The legs of a spraying drone's landing gear lean outward, and this part ties a left leg to a right one while it carries a 0.4 kg radar. Measured from its middle, a clamp on each leg grips it at ±164.8 mm with one M5 bolt, 15° off horizontal, between jaws 38 mm high that close on 3 mm. The radar hangs below on two saddles bored for a 20 mm round, at ±55. They are held by M5 screws from above, square to the clamp bolts, each with an 8 mm spacer sleeve. One of the two also has a second radar strapped round it, 24 mm long, centred 107 to one side. A landing at three times full weight pulls on it with about 0.6 kN. It lives in spray and mud; 2,000 a year.

Round in the middle for the saddles and 3 mm flat at the ends for the clamps: one tube gives both. I take 20 x 1.5 mm tube in 6061-T6, anneal the last 60 mm at each end and press the ends flat, so two walls make the 3 mm. Left in T6, they would crack along the folds. Nothing is welded, and no end fittings are bought.

The flats are 30 mm long and come out about 31 mm high, within the 38 mm jaws. The tube stays round to 120 mm from the middle, and the strapped radar ends at 119. The part is 348 mm long, so each end lies 9 mm past its bolt's centre. Beside that hole about 71 mm² remain, so 0.6 kN is under 10 MPa, against a yield of about 55 MPa in the annealed ends.

For the radar, the upper wall has 9 mm holes and the lower wall 5.5 mm ones. The sleeves pass the upper wall and stand on the lower one, so the screws can be tightened without squashing the tube. Holes are drilled in a jig, and the part is anodised.

CAD program (build123d, mm):

```python
"""Brace."""

import math
from functools import cache
from build123d import *

RAIL_H = 90
RAIL_Z = 580  # height of the frame
DECK_Z = RAIL_Z + RAIL_H / 2
CROSS_Y = 300
CROSS_WALL = 2
LEG_D = 30
LEG_X = 138
LEG_END_GAP = 2.5
FOOT_PAD, SKID_X = 24, 276
SKID_Z = FOOT_PAD + LEG_D / 2
HOOP = [(LEG_X, CROSS_Y, DECK_Z - CROSS_WALL - LEG_END_GAP), (LEG_X, CROSS_Y, 490), (SKID_X, 420, SKID_Z), (SKID_X, 275, SKID_Z), (251, 140, 112)]  # its rear half
BRACE_D, BRACE_WALL, BRACE_FLAT, BRACE_END, CLAMP_Z = 20, 1.5, 30, 9, 310
CLAMP_BOLT = 29.5
RADAR_SCREW = 55
RADAR_SLEEVE_D = 8


def spot(place, *point):
    return (place * Pos(*point)).position


def rod(at, along, d, length):
    return Solid.make_cylinder(d / 2, length, Plane(at, z_dir=along))


def drilled(holes):
    """The bodies of holes given as (mouth, way in, diameter, depth)."""
    return [rod(*hole) for hole in holes]


def clamp_place(side, end):
    """On a leg: z up the leg, x toward the brace."""
    top, bottom = (Vector(side * x, end * y, z) for x, y, z in HOOP[1:3])
    up = (top - bottom).normalized()
    inward = Vector(-side, 0, 0)
    return Plane(top + up * ((CLAMP_Z - top.Z) / up.Z), x_dir=inward - up * up.dot(inward), z_dir=up).location


BRACE_EYE = spot(clamp_place(1, 1), CLAMP_BOLT, 0, 0)
BRACE_HALF = round(BRACE_EYE.X + BRACE_END)
BRACE_HOLES = [*(((side * BRACE_EYE.X, 5, 0), (0, -1, 0), 5.5, 12) for side in (1, -1)),
               *(((side * RADAR_SCREW, 0, BRACE_D / 2), (0, 0, -1), d, depth) for side in (1, -1) for d, depth in ((5.5, BRACE_D + 3), (RADAR_SLEEVE_D + 1, 7)))]


@cache
def make_brace():
    """A tube with both ends pressed flat. The origin is its middle; y runs along the clamp bolts, and z up along the radar's screws, 15° off vertical."""
    wide, round_to = math.pi * (BRACE_D - BRACE_WALL) / 2 + BRACE_WALL, BRACE_HALF - BRACE_FLAT - 1.2 * BRACE_D

    def section(x, high, thick):
        with BuildSketch(Plane.YZ.offset(x)) as slot:
            SlotOverall(high, thick, rotation=90)
        return slot.sketch

    def body(wall):
        round_end, flat_end = section(round_to, BRACE_D - 2 * wall + 0.02, BRACE_D - 2 * wall), section(BRACE_HALF - BRACE_FLAT, wide - 2 * wall, max(2 * (BRACE_WALL - wall), 0.1))
        with BuildPart() as half:
            loft([round_end, flat_end], ruled=True)
            extrude(round_end, amount=round_to, dir=(-1, 0, 0))
            if not wall:
                extrude(flat_end, amount=BRACE_FLAT, dir=(1, 0, 0))
        return half.part

    with BuildPart() as brace:
        add(body(0))
        add(body(BRACE_WALL), mode=Mode.SUBTRACT)
        mirror(about=Plane.YZ)
        add(drilled(BRACE_HOLES), mode=Mode.SUBTRACT)
    return brace.part


result = make_brace()
```
